Each track of a 230 kg orchard mower hangs outside the frame on two short steel arms, and the ground's push on it tries to twist them upwards. This part links the front arm to the rear one, whose root is the stiffer, so that the rear arm shares the twist. The arms are box sections 40 mm wide along the machine and 50 mm high, with 553 mm between their facing sides. Between the frame's flange and the track beam there is a gap of 34.6 mm. Allow for a shock of 2,256 N at the front of the track, 100 mm out from the frame and 195 mm ahead of the front arm's middle. Mud and water reach everything here. The yearly need is 400.

The shock strikes ahead of the front arm, so the track levers on it. With 593 mm between the arms' middles, the front arm takes 2,256 x (593 + 195) / 593 = 2,998 N, and the rear one is loaded the other way. The worst twist is 2,998 x 0.100 = 300 N m, if the front arm passes all of it on. Torsion calls for a closed section, and 30 x 30 x 3 square tube fits the 34.6 mm gap with 2.3 mm on each side for welding. Its wall encloses 27 x 27 mm, so the shear stress is 300,000 / (2 x 729 x 3) = 69 MPa, which is modest for S235. The same section slit open would be about 60 times softer.

The tube is sawn square to 553 mm and welded all round between the arms. This is done before the flanges and the track beam are welded on, since no torch reaches into a 2.3 mm gap, and the side beads are kept to 2 mm. Their throats are only 1.4 mm, so the twist puts 300,000 / (2 x 900 x 1.4) = 119 MPa on them, more than on the wall, but a fillet weld on S235 may bear about 200 MPa. The arms' own seams then break off for 30 mm behind the tube, but 300 N m puts only 6 kN on each of their top and bottom seams, which are 40 mm long and 50 mm apart. The welding closes both ends of the tube, so one wall has a 5 mm hole at mid-length. It vents the tube during welding and, facing down, drains it afterwards.

The part in CadQuery (millimetres):

```python
"""Torque tube. It carries twist from the front arm (outrigger) to the rear one. z runs rearwards along it from the front arm, and -y is down."""

import cadquery as cq

VENT_HOLE = 5
OUTRIGGER_YS = (-190, 403)
OUTRIGGER_TUBE = (40, 50, 3)
TORQUE_TUBE = (30, 30, 3, OUTRIGGER_YS[1] - OUTRIGGER_YS[0] - OUTRIGGER_TUBE[0])


def box_tube(w, h, wall, length):
    bore = (
        cq.Workplane("XY")
        .rect(w - 2 * wall, h - 2 * wall)
        .extrude(length)
        .edges("|Z")
        .fillet(0.5 * wall)
    )
    return (
        cq.Workplane("XY")
        .rect(w, h)
        .extrude(length)
        .edges("|Z")
        .fillet(1.5 * wall)
        .cut(bore)
    )


vent = (
    cq.Workplane("XZ")
    .center(0, TORQUE_TUBE[3] / 2)
    .circle(VENT_HOLE / 2)
    .extrude(TORQUE_TUBE[1])
)
tube = box_tube(*TORQUE_TUBE).cut(vent)  # vents and drains it

result = tube
```
